This lever holds the fixed end of a breaker's toggle and lets it go in a trip. Datum is its pivot, a 10 mm pin. Positions are for the part pushed 1° past its latch.

- **Toggle pin:** 6 mm, 40 ahead and 19 below. Links run on both sides, 5.6 apart. On their upper side they have a shoulder of 15 mm radius round this pin, which ends 5 ahead of it and stops the reset pin short of off if the contacts are welded. Otherwise the toggle has folded and turned the shoulder back by 35° or more, and the reset pin must pass clear of it.
- **Knee pin:** 6 mm. With the toggle closed it must stop upward against this part, centred 1 ahead and 20.4 below.
- **Trip bar:** 10 mm, cut to a half shaft, 33.8 ahead and 63.6 below. It holds the part against about 0.55 kN. When it turns, the part swings 28° from the latch, toggle end up.
- **Reset pin:** 8 mm, on the handle. With the handle on, it is 17 ahead and 13 above, and ends the swing. Going to off, it moves to 43 ahead and 4 below and must push the part 1° past the latch, but not much further.

500 a year, greased for life.

All contacts lie in one plane, so a flat plate can carry them on its edge. At 5 mm it runs between links 5.6 apart. It is laser cut from 16MnCr5, drilled and case hardened, because latch and pins rub on narrow edges. The latch face is ground last.

A long tail puts the latch 71 from the pivot, where the load is small, and its face overlaps the half shaft by a little. An 18 mm hub surrounds the 10.1 bore. Below the hub, an edge 3 above the knee pin's centre stops the toggle.

The upper front edge is a ramp for the reset pin. It lands on the pin in a trip, and the pin wedges the part home on the way to off. A spur in front of the latch stands 0.8 from the trip bar, so the part cannot be pushed far past its latch.

The part in FreeCAD (millimetres):

```python
"""Cradle."""

import math
import FreeCAD as App
import Part
from FreeCAD import Vector

CRADLE_AXIS, TOGGLE_AXIS, LEVER_AXIS = (161, 380), (121, 361), (153, 351)
TOGGLE_LINK = 39
PIN = 6
KNEE_SHORT = 3  # degrees short of straight when closed; of the handle's 42 degrees, the toggle snaps shut at 29 and open at 10
CRADLE_RAMP, CRADLE_SPUR_PLAY = (7.5, 38), 0.8  # the reset pin climbs the ramp, clear of the links' shoulder round the toggle pin
CRADLE_T, CRADLE_TAIL, CRADLE_HUB, CRADLE_SWING, LATCH_ANGLE = 5, 71, 18, 29, 242
LATCH_PLAY = 1  # degrees that the handle at OFF pushes the cradle past its latch
TRIP_D = 10
RESET_PIN = (118, 376)
HANDLE_LENGTH = 83
ANCHOR_D = 8
TIE_D = 10
THROW = 30


def polar(origin, radius, angle):
    return origin[0] + radius * math.cos(math.radians(angle)), origin[1] + radius * math.sin(math.radians(angle))


def heading(a, b):
    return math.degrees(math.atan2(b[1] - a[1], b[0] - a[0]))


def swung(point, about, angle):
    return polar(about, math.dist(point, about), heading(about, point) + angle)


def seen_from(origin, *points):
    return [(p[0] - origin[0], p[1] - origin[1], *p[2:]) for p in points]


KNEE_CLOSED = polar(TOGGLE_AXIS, TOGGLE_LINK, LATCH_PLAY - KNEE_SHORT)
HANDLE_SWING = math.degrees(math.asin(THROW / HANDLE_LENGTH))
RESET_PIN_ON = swung(RESET_PIN, LEVER_AXIS, -2 * HANDLE_SWING)
TRIP_AXIS = polar(CRADLE_AXIS, CRADLE_TAIL + 1, LATCH_ANGLE)
BITE = LATCH_ANGLE + LATCH_PLAY + math.degrees(math.acos((CRADLE_TAIL ** 2 + (CRADLE_TAIL + 1) ** 2 - (TRIP_D / 2) ** 2) / (2 * CRADLE_TAIL * (CRADLE_TAIL + 1))))
LATCH_FACE = polar(CRADLE_AXIS, CRADLE_TAIL - 7, BITE + 0.5), polar(CRADLE_AXIS, CRADLE_TAIL, BITE)


def outline(x, *corners):
    """A polygon in the YZ plane at x; a third number rounds that corner."""
    stations = []
    for k, corner in enumerate(corners):
        here = Vector(x, *corner[:2])
        if len(corner) == 2:
            stations.append([here])
            continue
        a, b = ((Vector(x, *corners[n % len(corners)][:2]) - here).normalize() for n in (k - 1, k + 1))
        half, r = a.getAngle(b) / 2, corner[2]
        stations.append([here + a * (r / math.tan(half)), here + (a + b).normalize() * (r / math.sin(half) - r), here + b * (r / math.tan(half))])
    edges = []
    for this, following in zip(stations, stations[1:] + stations[:1]):
        if len(this) == 3:
            edges.append(Part.Arc(*this).toShape())
        edges.append(Part.LineSegment(this[-1], following[0]).toShape())
    return Part.Face(Part.Wire(edges))


closed = heading(TOGGLE_AXIS, KNEE_CLOSED)
stop = polar(KNEE_CLOSED, PIN / 2, closed + 90)  # the knee pin comes to rest here
toggle, = seen_from(CRADLE_AXIS, TOGGLE_AXIS)
crest, ramp, r = polar(RESET_PIN, *CRADLE_RAMP), CRADLE_RAMP[1], ANCHOR_D / 2
slope = heading(crest, swung(RESET_PIN_ON, CRADLE_AXIS, CRADLE_SWING))
ridge = polar(crest, r / math.cos(math.radians(ramp - slope) / 2), (ramp + slope) / 2 - 90)
back = [polar(ridge, 34, slope), (*ridge, 5), (*polar(polar(RESET_PIN, r, ramp - 90), -10, ramp), 6)]  # lands on the reset pin when tripped, and is pushed home by it
y, z = TRIP_AXIS[0] - TRIP_D / 2 - CRADLE_SPUR_PLAY, TRIP_AXIS[1]
spur = [(112, 357, 10), (118, 340, 30), (y - 6.5, z - 2, 3), (y, z - 2, 1), (y, z + 8, 5)]  # meets the trip bar, so that the cradle can't be pushed past home
rim = seen_from(CRADLE_AXIS, *spur, *LATCH_FACE, polar(CRADLE_AXIS, CRADLE_TAIL, BITE + 9), (143, 336, 6), (*polar(stop, -6, closed), 1.5),
                (*polar(stop, 8, closed), 3), polar(CRADLE_AXIS, CRADLE_HUB / 2 - 1, 0), *back)

X = Vector(1, 0, 0)
cradle = outline(-CRADLE_T / 2, *rim).extrude(X * CRADLE_T)
hub = Part.makeCylinder(CRADLE_HUB / 2, CRADLE_T, Vector(-CRADLE_T / 2, 0, 0), X)
cradle = cradle.fuse(hub).removeSplitter()
tie_hole = Part.makeCylinder((TIE_D + 0.1) / 2, 2 * CRADLE_T, Vector(-CRADLE_T, 0, 0), X)
toggle_hole = Part.makeCylinder((PIN + 0.1) / 2, 2 * CRADLE_T, Vector(-CRADLE_T, *toggle), X)
cradle = cradle.cut(tie_hole).cut(toggle_hole)

result = cradle
Part.show(result)
```
